In a chain hoist, two of these keep the load chain seated in its sheave where it runs on and off. Each turns between two side plates, 5 mm thick and 42 mm apart, on an axis 51.5 mm from the sheave's axis. The sheave has a radius of 37 mm.

The chain is of 8 mm wire and 26.4 mm wide. Its links lie flat and upright by turns, centred between the plates; the upright ones sweep out to 44.4 mm from the sheave's axis, the flat ones to about 35.5 mm. The load itself pulls the chain into the sheave, so the roller feels only a chain that tries to climb out, or one pulled through by hand. Dust and rain get in. 40,000 a year.

The upright links reach further out than the flat ones, so the roller needs a groove for the first and lands for the second. A 24 mm body puts the lands 39.5 mm from the sheave's axis, 2.5 mm clear of its rim. The groove goes down to 11 mm diameter, which leaves the upright links 1.6 mm. It is 10 mm wide at the bottom for the 8 mm wire and flares to 16 mm at the mouth, so that a link that arrives off centre is led in.

The load is light, so the roller needs no bushes: it has 9 mm ends, 5 mm long, that turn straight in holes of the plates. The body is 41.4 mm long, which leaves 0.6 mm of end play. I cold head it from C10C, turn the groove, which heading can't form, and zinc plate it.

CAD program (OpenSCAD, mm):

```openscad
// Guide roller.

$fn = 96;

PLATE_T = 5;
GAP = 42;
ROLLER_D = 24;
ROLLER_END = 9;
ROLLER_GROOVE = [11, 10, 11, 16]; // diameter, width, knee, mouth
PLAY = 0.3;

ROLLER_L = GAP - 2 * PLAY;

function reversed(list) = [for (i = [len(list) - 1 : -1 : 0]) list[i]];

// Half section of a solid of revolution from [diameter, z] points.
module profile(points) {
    polygon([for (p = points) [p[0] / 2, p[1]]]);
}

// The room of a flared groove with its middle at z.
module flared(groove, outside, z) {
    d = groove[0];
    width = groove[1];
    knee = groove[2];
    mouth = groove[3];
    side = [
        [d, width / 2],
        if (knee != d) [knee, width / 2],
        [outside, mouth / 2],
        [outside + 2, mouth / 2]
    ];
    profile(concat(
        [for (p = side) [p[0], z - p[1]]],
        [for (p = reversed(side)) [p[0], z + p[1]]]
    ));
}

// Profile of a pin with a body from z = 0 and a thinner end on each side.
module stepped(body, length, end, reach, c = 0.6) {
    half = [
        [0, -reach],
        [end - 2 * c, -reach],
        [end, c - reach],
        [end, 0],
        [body - c, 0],
        [body, c / 2]
    ];
    profile(concat(half, [for (p = reversed(half)) [p[0], length - p[1]]]));
}

module roller() {
    rotate_extrude()
        difference() {
            stepped(ROLLER_D, ROLLER_L, ROLLER_END, PLATE_T);
            flared(ROLLER_GROOVE, ROLLER_D, ROLLER_L / 2); // leads in the upright links
        }
}

roller();
```
